Motor cables pass down through the hollow first axis of a robot arm, in a bundle about 70 mm thick. They need a smooth, dry passage through a gear room full of grease.

The passage is fixed in the turret below. Heights are above the top of the turret's boss, which has a 90 mm seat going 23 mm down. A shaft seal for 90 mm sits in a gear wheel from 7 to 19 mm; the wheel turns round the passage at up to 825 rpm. A second seal for 90 mm, from 253 to 265 mm, turns with the turret and stands still on it. Between them the gear's bore is 96 mm. There is free room up to 290 mm.

The passage goes in from below, through both seals. Rubber bushes for an 80 mm bore will line its ends. Five a year.

A straight tube does all of this: 90 mm outside for the seals, 80 mm inside for the bushes and the bundle, with 3 mm of air inside the turning gear.

It is sawn from C45 tube to 300 mm. That fills the 23 mm seat and reaches 12 mm past the upper seal. Retaining compound holds it in the turret, so it needs no flange.

The lower seal's lip rubs at π × 0.09 m × 13.8 rev/s = 3.9 m/s, enough to wear a groove in soft steel. The skin is therefore hardened and ground.

The leading end tapers from 90 to 85 mm over its last 9 mm and opens the lips as the tube is pushed through blind. The taper ends above the upper seal's place, so both lips run on the full diameter.

The model, in FreeCAD:

```python
"""Cable tube, upright. Its lower end, at z = 0, stands on the seat's floor, 23 mm under the top of the turret's boss."""

import FreeCAD as App
import Part
from FreeCAD import Vector

TUBE_D = 90
TUBE_BORE = 80
TUBE_LENGTH = 300
TUBE_LEAD = (85, 9)

straight = TUBE_LENGTH - TUBE_LEAD[1]

tube = Part.makeCylinder(TUBE_D / 2, straight)
lead = Part.makeCone(TUBE_D / 2, TUBE_LEAD[0] / 2, TUBE_LEAD[1], Vector(0, 0, straight))
bore = Part.makeCylinder(TUBE_BORE / 2, TUBE_LENGTH + 2, Vector(0, 0, -1))

result = tube.fuse(lead).cut(bore).removeSplitter()
Part.show(result)
```
